- Pivot on which the leg of a stepping frame sways ±4° sideways.
- Datum: the front face of a square leg sleeve. The part is welded into an 18 mm hole there. The wall is 2.3 mm thick, and another tube slides right behind it, so nothing may stand out inside.
- In front is a post, its rear face 3.5 mm from the datum and 20 mm thick. It holds two flanged bushes of 15 mm bore, with a 1 mm flange on each face. At the flange the bore's edge is rounded by 0.9 mm, which leaves room for a fillet.
- An M8 × 18 screw, a 4 mm washer and a 0.5 mm shim close the front.
- Wanted: 0.1 mm of end play at each flange, without adjustment.
- Loads: 2.4 kN across the axis and 1.4 kN along it.
- 400 a year; the bushes run dry.

The end play has to come from the part's own lengths, so that the screw can be tightened fully. A 2.4 mm flange on the sleeve's face fills the gap up to the first bush, less 0.1 mm. The journal is 21.7 mm long. With the shim on its end, it leaves another 0.1 mm at the front.

The 17.9 mm seat is 2 mm long, so it stays inside the 2.3 mm wall. The flange, 23 mm across, gives the weld its edge.

The side load acts about 11 mm from the flange: 2400 × 11 = 26 N·m, or 80 MPa in the 15 mm journal. The root has a 0.8 mm fillet, and the M8 thread's hole stops 5.7 mm short of it, so the section there is solid. 42CrMo4 has strength to spare for this; the price is that it must be preheated for welding. The whole part is turned from bar.

The model, in FreeCAD:

```python
"""Sway stud. z = 0 is the seat's inner end, 2 mm behind the sleeve's front face, and +z points forward."""

import FreeCAD as App
import Part
from FreeCAD import Vector

TUBE = 20
RUNNING = 0.04
SLIP = 0.1
SMALL_EDGE = 0.3
STUD_D, STUD_FILLET, STUD_THREAD, SWAY_PLAY = 15, 0.8, 16, 0.1
STUD_FLANGE_D = 23
STUD_FLANGE_T = 2.4
STUD_SEAT_D = 18
STUD_SEAT_L = 2
FLANGED_WALL = 1
SWAY_SHIM = (14, 0.5, 8.1)  # DIN 988


def turned(steps, edge):
    """Steps (diameter, length) stacked up from z = 0, with the edges of both ends broken."""
    cylinders = []
    z = 0
    for d, length in steps:
        cylinders.append(Part.makeCylinder(d / 2, length, Vector(0, 0, z)))
        z += length
    part = cylinders[0].multiFuse(cylinders[1:]).removeSplitter()
    ends = [e for e in part.Edges
            if isinstance(e.Curve, Part.Circle)
            and (abs(e.CenterOfMass.z) < 1e-4 or abs(e.CenterOfMass.z - z) < 1e-4)]
    return part.makeChamfer(edge, ends)


STUD_L = TUBE + 2 * (FLANGED_WALL + SWAY_PLAY) - SWAY_SHIM[1]

shoulder = STUD_SEAT_L + STUD_FLANGE_T
stud = turned([(STUD_SEAT_D - SLIP, STUD_SEAT_L), (STUD_FLANGE_D, STUD_FLANGE_T), (STUD_D - RUNNING, STUD_L)], edge=SMALL_EDGE)
shoulder_edges = [e for e in stud.Edges
                  if isinstance(e.Curve, Part.Circle) and abs(e.CenterOfMass.z - shoulder) < SLIP]
stud = stud.makeFillet(STUD_FILLET, [min(shoulder_edges, key=lambda e: e.Curve.Radius)])
stud = stud.cut(Part.makeCylinder(8 / 2, STUD_THREAD, Vector(0, 0, shoulder + STUD_L), Vector(0, 0, -1)))  # M8

result = stud
Part.show(result)
```
